One part must hold a crawler's 1 kg motor and the front ends of its reducer, and set their centres.

Seen from the motor's side, coordinates are (right, up) from its axis. It has an 18 mm pilot and four M4 threads on a 38 mm circle, at 45°. Behind, 686 bearings (13 × 5 mm) sit at (0, −19.04) and (14.02, −36.51). Three pillars with 6 mm press-fit pegs stand at (−23, −20), (25, −15) and (37.5, −38). A 30 mm gear turns round the first bearing's axis, 2 mm behind the part.

Two cover lugs, level with the motor's flange, carry everything: M5 threads at (±38, −16), 3 mm dowels at (±38, −25). The motor's lead needs an M3 clip point on the right, 31 mm down.

The cover's hollow has a radius of 29.5 mm round the motor. A 10 mm shaft passes at (0, −55). Gear forces stay below 100 N. It is greasy inside; 300 a year.

Gear centres matter more here than strength, with under 100 N from the teeth. So I mill the plate from 6061-T6 and cut its outline and all seats from the gears' side in one set-up.

It is 8 mm thick: 5 mm for the bearings and a 3 mm lip behind them. The motor's screws are countersunk, because the 30 mm gear sweeps over the lower two with 2 mm to spare.

The body is 90 mm wide, which takes in lugs and pillars. Its foot lies 46 mm below the motor's axis. That leaves 3 mm of metal under the lower bearing and 4 mm of air above the passing shaft. Round the motor it rises as a crown of 26 mm radius, 3.5 mm inside the cover's hollow.

One dowel has a round hole and the other a slot, so small errors in their spacing don't stop the plate from seating. The pillars' holes go right through. An M3 hole in the right edge takes the lead's clip.

CAD program (build123d, mm):

```python
"""Gear plate. Seen from the motor's side, x is right and y is up; the motor's axis is at (0, 126), and z = 0 faces the gears."""

from math import acos, cos, radians, sin
from build123d import *

DECK_Z = 126
AXLE_Z = 36
PLATE_CLIP_Z = 95
CLIP_TAP = 6.5
WORM_WHEEL_Z = 52
WORM_MODULE = 1
WORM_PITCH_D = 18
WORM_Z = AXLE_Z + (WORM_PITCH_D + WORM_MODULE * WORM_WHEEL_Z) / 2
FINE, COARSE = 0.5, 0.8  # modules
HELIX = 10
MOTOR_TEETH, FIRST_GEAR = 17, 58
FIRST_PINION, SECOND_GEAR = 15, 41
SECOND_PINION, THIRD_GEAR = 14, 44
MOTOR_PILOT = 18
MOTOR_SCREW_R = 19
PLATE_T, PLATE_W, PLATE_FOOT, PLATE_TOP, PLATE_CROWN_R = 8, 90, 80, 116, 26
BEARING_LIP = 10.5
CENTRES = (FINE * (MOTOR_TEETH + FIRST_GEAR) / 2 / cos(radians(HELIX)),
           COARSE * (FIRST_PINION + SECOND_GEAR) / 2,
           COARSE * (SECOND_PINION + THIRD_GEAR) / 2)
FIRST_AT = (0, DECK_Z - CENTRES[0])  # (x, y)
DROP = FIRST_AT[1] - WORM_Z
SPLAY = acos((CENTRES[1] ** 2 + DROP ** 2 - CENTRES[2] ** 2) / (2 * CENTRES[1] * DROP))
SECOND_AT = (CENTRES[1] * sin(SPLAY), FIRST_AT[1] - CENTRES[1] * cos(SPLAY))
PILLARS = [(-23, 106), (25, 111), (37.5, 88)]  # (x, y)
PILLAR_PEG = 6
LUG_Y = 38
LUG_SCREW_Z = 110
LUG_DOWEL_Z = 101
BEARINGS = {"708": (8, 12.5, 22, 7), "686": (6, 8.2, 13, 5), "6001": (12, 17.1, 28, 8), "6801": (12, 14.9, 21, 5)}  # ISO 15: bore, inner ring, outside, width
CLEAR = {2.5: 2.9, 3: 3.4, 4: 4.5, 5: 5.5, 6: 6.6, 8: 9}
DOWEL_SLIP = 3.02
DOWEL_SLOT = 1.5  # between the centres of its ends
COUNTERSINK_D = 9  # for ISO 10642 M4
MILLED_R = 6.5  # inside corners, for a cutter of 12
BOTH = (-1, 1)
CUT = Mode.SUBTRACT
X = Vector(1, 0, 0)


def rod(d, start, end, mode=Mode.ADD):
    """A round boss from one point to another."""
    way = Vector(end) - Vector(start)
    with Locations(Plane(start, z_dir=way)):
        Cylinder(d / 2, way.length, align=(Align.CENTER, Align.CENTER, Align.MIN), mode=mode)


def bore(d, start, end):
    rod(d, start, end, CUT)


def holes(d, places, way, depth):
    with Locations([Plane(at, z_dir=way) for at in places]):
        Cylinder(d / 2, depth, align=(Align.CENTER, Align.CENTER, Align.MIN), mode=CUT)


def dowel_holes(places, z0, z1):
    """For two dowels in a row along X: a hole for the first, and a slot for the second."""
    with BuildSketch(Plane.XY.offset(z0)) as pair:
        with Locations(places[0]):
            Circle(DOWEL_SLIP / 2)
        with Locations(places[1]):
            SlotCenterToCenter(DOWEL_SLOT, DOWEL_SLIP)
    extrude(pair.sketch, z1 - z0, mode=CUT)


def on_circle(r, count, start=0):
    return [(r * cos(radians(start + 360 * k / count)), r * sin(radians(start + 360 * k / count))) for k in range(count)]


MOTOR_SCREWS = [(y, DECK_Z + z) for y, z in on_circle(MOTOR_SCREW_R, 4, 45)]
LUG_DOWELS = [(s * LUG_Y, LUG_DOWEL_Z) for s in BOTH]

_, _, outside, width = BEARINGS["686"]
with BuildPart() as part:
    with BuildSketch() as outline:
        with Locations((0, PLATE_FOOT)):
            RectangleRounded(PLATE_W, PLATE_TOP - PLATE_FOOT, 4, align=(Align.CENTER, Align.MIN))
        with Locations((0, DECK_Z)):
            Circle(PLATE_CROWN_R)
        fillet([outline.vertices().sort_by_distance((s * (PLATE_CROWN_R - 2), PLATE_TOP))[0] for s in BOTH], MILLED_R)
    extrude(amount=PLATE_T)
    bore(MOTOR_PILOT, (0, DECK_Z, 0), (0, DECK_Z, PLATE_T))
    with Locations([Plane((*at, 0), z_dir=(0, 0, -1)) for at in MOTOR_SCREWS]):
        CounterSinkHole(CLEAR[4] / 2, COUNTERSINK_D / 2, counter_sink_angle=90)
    for at in (FIRST_AT, SECOND_AT):
        bore(outside, (*at, 0), (*at, width))
        bore(BEARING_LIP, (*at, 0), (*at, PLATE_T))
    with Locations(PILLARS):
        Hole(PILLAR_PEG / 2)
    with Locations([(s * LUG_Y, LUG_SCREW_Z) for s in BOTH]):
        Hole(CLEAR[5] / 2)
    dowel_holes(LUG_DOWELS, 0, PLATE_T)
    holes(3, [(PLATE_W / 2, PLATE_CLIP_Z, PLATE_T / 2)], -X, CLIP_TAP)  # for the motor lead's clip

result = part.part
```
